- Drives the outermost of three concentric shafts in a robot's forearm and carries the rear end of the next one.
- Datum: the wheel's rear face, distances forward.
- Pinion: 30 teeth, module 2, 18 mm wide from 0, on an axis 90 mm away.
- Its own shaft: a tube Ø44 that starts at 23 mm, with a key 8 mm wide and 22 long, centred at 50 mm and 2 mm proud.
- Two bearings 60 × 85 × 13 carry it from 54 to 80 mm.
- The next shaft's bearing, 40 × 62 × 12, sits inside it from 0 to 12 mm, and a 38 × 52 × 7 lip seal from 14 to 21 mm.
- Six M4 screws on Ø96, in front of the teeth, must be reached from the rear.
- It must pass a Ø130 opening.
- Torque 24 N m, 34 N m in stops.
- Greased; 2,000 a year.

Two jobs meet in this wheel: it turns its own tube and houses the next shaft's bearing. With 60 teeth the tip circle is Ø124, which passes the Ø130 opening.

From the rear, the bore steps down from Ø62.02 for the bearing through a Ø56 shoulder to Ø52 for the seal. The rest is Ø43.98, a press fit on the tube. The key only backs up this fit: alone it would see 34/0.022 = 1.5 kN on the 28 mm² between its round ends, or 55 MPa. A low key also leaves 5.4 mm of wall between the keyway's corners and the bearing seat.

A Ø67 hub bridges the 36 mm between teeth and bearings and gives them a shoulder. Six Ø8 holes on Ø96 let a hex key through to the screws, with 5.5 mm left under the teeth.

It is turned from 16MnCr5, hobbed, and nitrided without a quench so that the teeth stay true. Then the seats are ground and the flanks lapped with the pinion.

The part in build123d (millimetres):

```python
"""J4 wheel."""

import math
from dataclasses import dataclass, replace
from typing import NamedTuple
from build123d import *

J4_POSE = 12
PITCH = {3: 0.5, 4: 0.7, 5: 0.8, 6: 1, 8: 1.25, 10: 1.5, 12: 1.75, 14: 1.5, 16: 2, 20: 2.5, 24: 2}
TAP_DRILL = {3: 2.5, 4: 3.3, 5: 4.2, 6: 5, 8: 6.8, 10: 8.5, 12: 10.2, 14: 12.5, 16: 14, 20: 17.5, 24: 22}
CLEARANCE = {3: 3.4, 4: 4.5, 5: 5.5, 6: 6.6, 8: 9, 10: 11, 12: 14, 14: 14.5, 16: 17.5, 20: 22}
COUNTERBORE = {4: 8, 5: 10, 6: 11, 8: 14, 10: 18, 12: 20, 16: 26, 20: 33}
LEAD_IN = 0.5
PRESS = 0.02  # interference of a hub on its shaft
BEARING_FIT = 0.01  # k5 journal
RING_PLAY = 0.02  # G7 seat of a thin bearing, which keeps its clearance
CUT = Mode.SUBTRACT


def level(z):
    return Plane.XY.offset(z)


def flipped(plane):
    return Plane(plane.origin, plane.x_dir, -plane.z_dir)


def spun(plane, angle):
    return Plane(plane.location * Rot(0, 0, angle))


def polar(radius, angle):
    return radius * math.cos(math.radians(angle)), radius * math.sin(math.radians(angle))


def bolt_circle(d, count):
    return [polar(d / 2, (k + 0.5) * 360 / count) for k in range(count)]


def oblong(x0, x1, y0, y1, r=0):
    return [(x0, y0, r), (x1, y0, r), (x1, y1, r), (x0, y1, r)]


def outline(points, at=Plane.XY):
    """A closed sketch through (u, v) or (u, v, corner radius)."""
    with BuildSketch(at) as sketch:
        Polygon(*[p[:2] for p in points], align=None)
        for r in sorted({p[2] for p in points if len(p) > 2 and p[2]}):
            rounded = [p[:2] for p in points if r in p[2:]]
            fillet([v for v in sketch.vertices() if any(math.dist((v.X, v.Y), p) < 0.001 for p in rounded)], r)
    return sketch.sketch


def rounded_prism(points, at, height, edge):
    with BuildPart() as prism:
        extrude(outline(points, at), height, dir=at.z_dir)
        fillet(prism.faces().filter_by(Axis(at.origin, at.z_dir)).edges(), edge)
    return prism.part


def slab(points, low, high, at=Plane.XY, mode=Mode.ADD, edge=0, draft=0):
    """Extrudes an outline between two heights of a plane, with rounded edges or with draft."""
    if edge:
        add(rounded_prism(points, at.offset(low), high - low, edge), mode=mode)
    else:
        extrude(outline(points, at.offset(low)), high - low, dir=at.z_dir, taper=draft, mode=mode)


def turned(profile, at=Plane.XY, mode=Mode.ADD):
    """Revolves a profile in (radius, height) about a plane's normal."""
    revolve(outline(profile, Plane(at.origin, at.x_dir, -at.y_dir)), Axis(at.origin, at.z_dir), mode=mode)


def disc(d, low, high, at=Plane.XY, mode=Mode.ADD, bore=0):
    turned(oblong(bore / 2, d / 2, low, high), at, mode)


def steps(rows, inside=False):
    """Rows of (diameter, from, to) as a contour in (radius, height), with a lead-in on each outer corner."""
    way, contour = -1 if inside else 1, []
    for k, (d, z0, z1) in enumerate(rows):
        r, eased = d / 2, d / 2 - way * LEAD_IN
        first = d and (k == 0 or way * (d - rows[k - 1][0]) > 3 * LEAD_IN)
        last = d and (k == len(rows) - 1 or way * (d - rows[k + 1][0]) > 3 * LEAD_IN)
        contour += [(eased, z0), (r, z0 + LEAD_IN)] if first else [(r, z0)]
        contour += [(r, z1 - LEAD_IN), (eased, z1)] if last else [(r, z1)]
    return contour


@dataclass
class Round:
    """A turned shape: its outer and inner contour in (radius, height), both rising."""

    outer: list
    inner: list = ()

    @property
    def profile(self):
        return self.outer + (list(self.inner[::-1]) or [(0, self.outer[-1][1]), (0, self.outer[0][1])])


def stepped(outer, inner=()):
    return Round(steps(outer), steps(inner, inside=True))


@dataclass
class Holes:
    """Holes in a face that looks along the plane's normal: "clear" or "tap" for a thread size, "ream" or "plain" for a diameter."""

    plane: Plane
    spots: list
    size: float
    depth: float
    kind: str = "clear"
    sink: float = 0  # depth of the counterbore
    pilot: float = 0  # depth of the tap drill, where it runs on into a room
    through: bool = False

    @property
    def d(self):
        return CLEARANCE[self.size] if self.kind == "clear" else self.size

    @property
    def drilled(self):
        return self.pilot or self.depth + (4 if self.through else 2) * PITCH[self.size]

    @property
    def mouths(self):
        return [self.plane.location * Pos(u, v) for u, v in self.spots]

    def tapped(self, depth, gap=0, through=False):
        """The threads for these screws in the piece underneath."""
        return Holes(self.plane.offset(-self.depth - gap), self.spots, self.size, depth, "tap", through=through)

    def passing(self, grip, sink=0):
        """The clearance holes for these threads in the piece on top."""
        return Holes(self.plane.offset(grip + sink), self.spots, self.size, grip + sink, "clear", sink)

    def opposite(self, depth, gap=0):
        """The same holes in the face that lies against this one."""
        return replace(self, plane=flipped(self.plane.offset(gap)), spots=[(u, -v) for u, v in self.spots], depth=depth)

    def on(self, plane):
        return replace(self, plane=Plane(plane.location * self.plane.location))


def hole_shape(holes):
    with BuildPart() as hole:
        disc(holes.d, -holes.depth, 0)
        if holes.kind == "tap":
            disc(TAP_DRILL[holes.size], -holes.drilled, 0)
        if holes.sink:
            disc(COUNTERBORE[holes.size], -holes.sink, 0)
    return hole.part.solid()


def drill(*sets):
    if sets:
        add([mouth * shape for holes, shape in zip(sets, map(hole_shape, sets)) for mouth in holes.mouths], mode=CUT)


@dataclass
class Key:
    """A parallel key to DIN 6885; it lies on the +x side of its shaft."""

    width: float
    height: float
    length: float
    seat: float

    def top(self, shaft):
        return shaft / 2 - self.seat + self.height

    def way(self, shaft):
        return self.top(shaft) + 0.3

    def place(self, shaft, z):
        return Pos(shaft / 2 - self.seat, 0, z)


def keyway(key, shaft, low, high):
    slab(oblong(0, key.way(shaft), -key.width / 2, key.width / 2), low, high, mode=CUT)


class RingSize(NamedTuple):
    shaft: float
    outside: float
    width: float


J5_SEAL = RingSize(38, 52, 7)
UNDER = flipped(Plane.XY)
OUTER_D = 44
FLAT_KEY = Key(8, 5, 22, 3)  # low, for the tubes' walls; it only backs up a press fit
MODULE, PRESSURE_ANGLE = 2, 20
BACKLASH, SPUR_BACKLASH = 0.06, 0.09  # off each tooth: of mitres and splines, and of the spur gears on their fixed centres


def half_tooth(radius, module, teeth, thinning):
    """Half the angle, in degrees, that an involute tooth takes at a radius."""
    involute = lambda a: math.tan(a) - a
    pitch, angle = module * teeth / 2, math.radians(PRESSURE_ANGLE)
    return math.degrees((math.pi * module / 2 - thinning) / (2 * pitch) + involute(angle) - involute(math.acos(min(pitch * math.cos(angle) / radius, 1))))


def gap_flank(module, teeth, dedendum=1.25, thinning=BACKLASH):
    """One flank of the tooth gap on +x: its root, and three points of the involute."""
    pitch = module * teeth / 2
    root, tip = pitch - dedendum * module, pitch + 1.1 * module
    start = max(pitch * math.cos(math.radians(PRESSURE_ANGLE)), root + 0.25 * module)
    return [polar(r, 180 / teeth - half_tooth(r, module, teeth, thinning)) for r in (root, start, (start + tip) / 2, tip)]


def gap_sketch(flank, at):
    other = [(x, -y) for x, y in flank]
    with BuildSketch(at) as gap:
        with BuildLine():
            Polyline(flank[1], flank[0], other[0], other[1])
            ThreePointArc(*flank[1:])
            ThreePointArc(*other[1:])
            Polyline(flank[3], (flank[3][0] + 1, 0), other[3])
        make_face()
    return gap.sketch


def cut_teeth(module, teeth, low, high, thinning=BACKLASH):
    """Leaves a tooth on +x."""
    gap = extrude(gap_sketch(gap_flank(module, teeth, thinning=thinning), level(low)), high - low, mode=Mode.PRIVATE)
    with PolarLocations(0, teeth, 180 / teeth):
        add(gap, mode=CUT)


def tip_d(teeth):
    return MODULE * (teeth + 2)


@dataclass
class Spur:
    teeth: int
    face: tuple
    blank: Round
    shaft: float
    key: Key
    keyed: tuple
    holes: tuple = ()


WHEEL_TEETH = 60
GEAR_W = 18
RETAINER_T = 4.76
RETAINER_HOLES = Holes(level(RETAINER_T), bolt_circle(96, 6), 4, RETAINER_T)
KEY_HOLES = Holes(spun(UNDER, J4_POSE), RETAINER_HOLES.spots, 8, GEAR_W, "plain")  # a hex key reaches the retainer's screws through the wheel
RIM = (tip_d(WHEEL_TEETH), 0, GEAR_W)
J4_HUB = 80
J5_SEAL_FLOOR = 21
J4_WHEEL = Spur(WHEEL_TEETH, (0, GEAR_W), stepped([RIM, (67, GEAR_W, 54), (60 + BEARING_FIT, 54, J4_HUB)], [(62 + RING_PLAY, 0, 12), (56, 12, 14), (J5_SEAL.outside, 14, J5_SEAL_FLOOR), (OUTER_D - PRESS, J5_SEAL_FLOOR, J4_HUB)]),
                OUTER_D, FLAT_KEY, (0, J4_HUB), [KEY_HOLES])
g = J4_WHEEL

with BuildPart() as gear:
    turned(g.blank.profile)
    keyway(g.key, g.shaft, *g.keyed)
    drill(*g.holes)
    cut_teeth(MODULE, g.teeth, *g.face, SPUR_BACKLASH)

result = gear.part
```
